The body of a belt-driven cross axis holds rails, motor and idler, and is bolted to an arm behind it. Datum: middle of the back, outer face of the motor-end cap; (across, along) in mm.

1. It fits between 10 mm thick caps, from 10 to 457 along. Cap screws M4 at ±45.5, 10 and 42.5 above the back.
2. Two 340 mm rails, 15 wide, at ±22: M4 every 60 mm, from 95 to 395.
3. A slide 81 wide runs inside; its wings cross the sides 50.5 above the back.
4. A 56.4 mm square motor passes through the back at (0, 41); its mount has M4 threads at ±35, 19 and 63, screwed from behind.
5. Arm: M5 threads at ±36; 95, 250 and 405.
6. Idler: M4 screws at ±20, 437. Limit switch M8x1 at (0, 262). Sensor posts M3 at 30.5; 425.5 and 444.5. Lead bush 7.5 at (35, 452).
7. Load: 12 kg, 135 mm in front of the back.
8. 200 a year.

Rails, caps and slide ask for the same section over the whole length, so I extrude it in 6063 and saw it to 447 mm. That is 89 m a year.

The floor is 8 mm thick, enough thread for the rails' M4 screws. A rib 29 mm wide and 1.5 mm high runs down the middle, and both rails lie against its edges, which keeps them parallel. Rail seats and holes are milled in one clamping. The side walls are 4 mm thick and stop at 49 mm, so the slide's wings pass 1.5 mm above them. Screw ports in the corners take the cap screws without cross-drilling.

At the motor end a notch 59 mm wide lets the motor through with 1.3 mm at each side. The mount's screws are countersunk from behind, so the back stays flat on the arm. The arm's M5 heads sink 2 mm beside the rails.

The model, in build123d:

```python
"""Y housing."""

from itertools import product as every
from build123d import *

UP = (0, 0, 1)
DOWN = (0, 0, -1)
BACK = (0, 1, 0)
FRONT = (0, -1, 0)
PITCH = {3: 0.5, 4: 0.7, 5: 0.8, 6: 1, 8: 1.25}  # ISO metric coarse
CLEAR = {3: 3.4, 4: 4.5, 5: 5.5, 6: 6.6, 8: 9}
HEAD_ROOM = {3: 6.5, 4: 7.5, 5: 9.5, 8: 14}
AXIS_X = 235
MODULE_W = 102
WALL_H = 49
SEAMS = ((14, 0.5), (35, 0.8))  # height and depth of the lines along its sides
HALF = MODULE_W / 2
FLOOR_T, WALL_T, RIB_W, RIB_H, BOSS_X = 8, 4, 29, 1.5, 41.5
PORT_X, PORT_H = 45.5, (10, 42.5)
CAP_T = 10
MOUNT_X, MOUNT_SINK = 36, 2  # screws through the floor
RAIL_X = 22
RAIL_PITCH = 60
CARRIAGE_W = 116
MOTOR_Y = 41
BRIDGE_L, BRIDGE_GAP, BRIDGE_Z, BRIDGE_SCREWS = 60, 59, 36, (70, 44)  # motor mount
HOME_Y = MOTOR_Y + BRIDGE_L / 2  # end of the motor's notch; Y_HOME lays the same line on the face of the idler's mount
SENSOR_X, SENSOR_Y, SENSOR_PITCH, SENSOR_WAY = -30.5, HOME_Y - 15, 19, (-35, HOME_Y - 32)
PLUG_WAY = 7.5  # passes the 6 x 3.4 plug of a sensor's lead
IDLER_END = 36
FORK_Y = (-11, 22)
FORK_SCREW = (20, 6)
ARM_END = AXIS_X + CARRIAGE_W / 2
Y_L = 467
Y_CARRIAGE_L = 90
EAR_SHIFT = {"X": 0, "Y": 38, "Z": 0}  # the Y slide carries its load this far from its own middle, toward the idler
Y_RAIL_Y, Y_RAIL_L, Y_MOUNT_Y = 245, 340, (95, 250, 405)
Y_LIMIT = -25
LIMIT_D = 8
Z_X = -27
Y_SLIDE = ARM_END - Z_X - EAR_SHIFT["Y"]
LIMIT_Y = Y_SLIDE - Y_CARRIAGE_L / 2 - Y_LIMIT
Y_HOME = Pos(0, Y_L - IDLER_END + FORK_Y[0] + HOME_Y) * Rot(0, 0, 180)  # turns the home sensor's places end for end: the slide homes toward the idler


def both(half, middle=0):
    return middle - half, middle + half


def row(count, pitch, middle=0):
    return [middle + (k - (count - 1) / 2) * pitch for k in range(count)]


def seats(way, x=0, y=0, z=0):
    """A place at every combination of x, y and z, on a face that looks along way."""
    return [Location(Plane(point, z_dir=way)) for point in every(*(v if isinstance(v, (list, tuple)) else [v] for v in (x, y, z)))]


def square(way, pitch, x=0, y=0, z=0):
    """Four places at the corners of a level rectangle."""
    return seats(way, both(pitch[0] / 2, x), both(pitch[1] / 2, y), z)


def on(frames, places, lift=0):
    """The places on each of the frames, lifted along their own axes."""
    return [frame * place * Pos(0, 0, lift) for frame in (frames if isinstance(frames, list) else [frames]) for place in places]


def rod(d, low, high, places=(Location(),), mode=Mode.ADD):
    with Locations(*[place * Pos(0, 0, (low + high) / 2) for place in places]):
        Cylinder(d / 2, high - low, mode=mode)


def mirrored(points):
    """A whole outline from its right half."""
    return [*points, *[(-x, y) for x, y in reversed(points)]]


def drilled(places, d, depth):
    rod(d, -depth, 0, places, Mode.SUBTRACT)


def tapped(places, thread, depth, blind=True):
    drilled(places, thread, depth)
    if blind:
        drilled(places, round(thread - PITCH[thread], 1), depth + 2.5 * PITCH[thread])


def counterbored(places, thread, sink, depth):
    with Locations(*places):
        CounterBoreHole(CLEAR[thread] / 2, HEAD_ROOM[thread] / 2, sink, depth)


def countersunk(places, thread, depth):
    with Locations(*places):
        CounterSinkHole(CLEAR[thread] / 2, 1.12 * thread, depth, 90)  # for ISO 10642


BRIDGE_HOLES = square(DOWN, BRIDGE_SCREWS, y=MOTOR_Y)
SENSOR_HOLES = seats(UP, SENSOR_X, both(SENSOR_PITCH / 2, SENSOR_Y), BRIDGE_Z)


def housing_section():
    inside = HALF - WALL_T
    seams = [point for h, depth in SEAMS for point in ((HALF, h - depth), (HALF - depth, h), (HALF, h + depth))]
    with BuildSketch() as section:
        Polygon(*mirrored([(HALF - 2.5, 0), (HALF, 2.5), *seams, (HALF, WALL_H - 4), (inside, WALL_H),
                           (BOSS_X + 1, WALL_H), (BOSS_X, WALL_H - 1), (BOSS_X, PORT_H[1] - 3), (inside, PORT_H[1] - 7), (inside, PORT_H[0] + 7), (BOSS_X, PORT_H[0] + 3),
                           (BOSS_X, FLOOR_T), (RIB_W / 2, FLOOR_T), (RIB_W / 2, FLOOR_T + RIB_H)]), align=None)
        for side in (-1, 1):
            with Locations(*[(side * PORT_X, h) for h in PORT_H]):  # screw ports
                Circle(1.65, mode=Mode.SUBTRACT)
                with Locations((-side * 2.5, 0)):
                    Rectangle(5, 2.2, mode=Mode.SUBTRACT)
    return section.sketch


def rail_holes(length, middle=0):
    return row(round(length / RAIL_PITCH), RAIL_PITCH, middle)


def housing(end, rail_y, rail_l, mount_y):
    """The extrusion from the first cap to end, with the holes that every axis needs."""
    extrude(Plane.XZ.offset(-CAP_T) * housing_section(), amount=end - CAP_T, dir=BACK)
    tapped(seats(FRONT, both(PORT_X), CAP_T, PORT_H) + seats(BACK, both(PORT_X), end, PORT_H), 4, 13, blind=False)
    tapped(seats(UP, both(RAIL_X), rail_holes(rail_l, rail_y), FLOOR_T), 4, FLOOR_T, blind=False)
    counterbored(seats(UP, both(MOUNT_X), mount_y, FLOOR_T), 5, MOUNT_SINK, FLOOR_T)


def belt_housing(length, rail_y, rail_l, mount_y, home):
    housing(length - CAP_T, rail_y, rail_l, mount_y)
    with BuildSketch() as notch:  # the motor stands in it
        RectangleRounded(BRIDGE_GAP, 2 * HOME_Y, 6)
    extrude(notch.sketch, amount=FLOOR_T + RIB_H, mode=Mode.SUBTRACT)
    countersunk(BRIDGE_HOLES, 4, FLOOR_T)
    drilled(on(home, seats(DOWN, *SENSOR_WAY)), PLUG_WAY, FLOOR_T)
    tapped(seats(UP, both(FORK_SCREW[0]), length - IDLER_END + FORK_SCREW[1], FLOOR_T), 4, FLOOR_T, blind=False)


with BuildPart() as body:
    belt_housing(Y_L, Y_RAIL_Y, Y_RAIL_L, Y_MOUNT_Y, Y_HOME)
    drilled(seats(DOWN, 0, LIMIT_Y), LIMIT_D, FLOOR_T + RIB_H)  # M8x1 for the limit switch
    tapped(on(Y_HOME, SENSOR_HOLES, FLOOR_T - BRIDGE_Z), 3, FLOOR_T, blind=False)

result = body.part
```
